- Closes the threaded recess in the hub of a pedal crank, so that dirt and cleaning fluid stay out of a thread that a puller needs later.
- Datum: the hub's outer face, flat for 31 mm across. The hub itself is 34 mm, with its edge chamfered by 1.5 mm.
- The recess is threaded M24 × 1.5 for 10 mm.
- In it sits a bolt head 15 mm across, whose top is 6 mm below the datum. The bolt's 21 mm flange starts 10 mm below.
- It comes off by hand, without tools, and mustn't damage the steel thread.
- Trouser legs brush past it.
- 800 a year.

The recess already has a good thread, so the cap simply uses it. Acetal turns cleanly, slides on steel without galling, and gives way before the crank's thread does.

The spigot is 8.3 mm long and ends more than 1.5 mm short of the bolt's flange, so the cap always seats on its rim. A 17 mm bore clears the 15 mm head by 1 mm all round. Under the rim a 2.15 mm wide relief lets the thread run out and the rim lie flat.

The rim is 30 mm across, which covers the thread and stays inside the hub's edge. It stands out only 2.5 mm, with its corner taken off by 1 mm, so cloth slides over it. There is no slot or hexagon, since finger-tight is enough.

The model, in CadQuery:

```python
"""Crank cap. It keeps the puller thread clean, and is screwed in finger-tight."""

import cadquery as cq

PULLER_THREAD = 24
CAP_D, CAP_T = 30, 2.5
CAP_SPIGOT, CAP_BORE, CAP_RELIEF = 8.3, 17, (2.15, 21.7)  # the relief: its width and diameter


spigot, (relief, core) = PULLER_THREAD / 2, CAP_RELIEF
cap = (
    cq.Workplane("XZ")
    .polyline([
        (0, 0), (CAP_BORE / 2, 0), (CAP_BORE / 2, -CAP_SPIGOT),
        (spigot - 0.8, -CAP_SPIGOT), (spigot, 0.8 - CAP_SPIGOT), (spigot, -relief),
        (core / 2, -relief), (core / 2, 0),
        (CAP_D / 2, 0), (CAP_D / 2, CAP_T - 1), (CAP_D / 2 - 1, CAP_T), (0, CAP_T),
    ])
    .close()
    .revolve(360, (0, 0), (0, 1))
)

result = cap
```
